In this clockwork toy a rocking pallet limits the speed, and it needs a shaft. Measure x along the shaft from the motor's middle.

The bearings are 2 mm holes in two 0.6 mm steel plates, inner faces at x = ±6.3; the second plate is lowered over four other shafts and pins as well. The pallet is 0.8 mm thick, has a round 2.45 mm hole, and must sit at x = 5.1 to 5.9, square and unable to slip.

A star wheel on an axis 7.6 mm away strikes the pallet some 220 times a second, with up to 1.6 N mm. At the pallet's level its teeth come within 2.5 mm of your axis. The main wheel's teeth pass 2.75 mm away at x = 0 to 0.8. Friction must stay low, as the oil may dry. Quantity: 16,000 a year.

Small pivots keep the friction low, and a firm seat keeps the pallet from working loose under the blows.

I head the shaft from C10C wire. Its body is 2.5 mm thick and ends 0.15 mm short of each plate, which gives the end play and clears the main wheel by 1.5 mm. The pivots are 1.95 mm and pass right through the plates. Their 0.5 mm points find the holes when the second plate goes on.

The pallet is pressed on a knurled part of the body, 0.05 mm larger than its hole. A collar, 4.2 mm across and 1 mm thick, ends at x = 5.1. It stops the pallet at the right level and holds it square while it is pressed on. The collar's 2.1 mm radius also stays inside the 2.5 mm that the star's teeth leave free.

The part in FreeCAD (millimetres):

```python
"""Pallet shaft. It lies along z, which is the brief's x, with zero at the motor's middle."""

import FreeCAD as App
import Part
from FreeCAD import Vector

FRAME_IN = 6.3
END_PLAY = 0.15
PIVOT_PLAY = 0.05
PIVOT_POINT = 0.5
STAR_X = 5.1
SHAFT_D = 2.5
PIVOT_HOLE = 2
PIVOT_OUT = 7.6
COLLAR_D = 4.2
COLLAR_L = 1
SHOULDER = FRAME_IN - END_PLAY
PIVOT_D = PIVOT_HOLE - PIVOT_PLAY


def spindle(body, end):
    """A shaft with a pointed pivot at each end."""
    shaft = Part.makeCylinder(PIVOT_D / 2, 2 * end, Vector(0, 0, -end))
    rims = [e for e in shaft.Edges if isinstance(e.Curve, Part.Circle)]
    shaft = shaft.makeChamfer(PIVOT_POINT, rims)
    return shaft.fuse(Part.makeCylinder(body / 2, 2 * SHOULDER, Vector(0, 0, -SHOULDER))).removeSplitter()


shaft = spindle(SHAFT_D, PIVOT_OUT)
collar = Part.makeCylinder(COLLAR_D / 2, COLLAR_L, Vector(0, 0, STAR_X - COLLAR_L))

result = shaft.fuse(collar).removeSplitter()
Part.show(result)
```
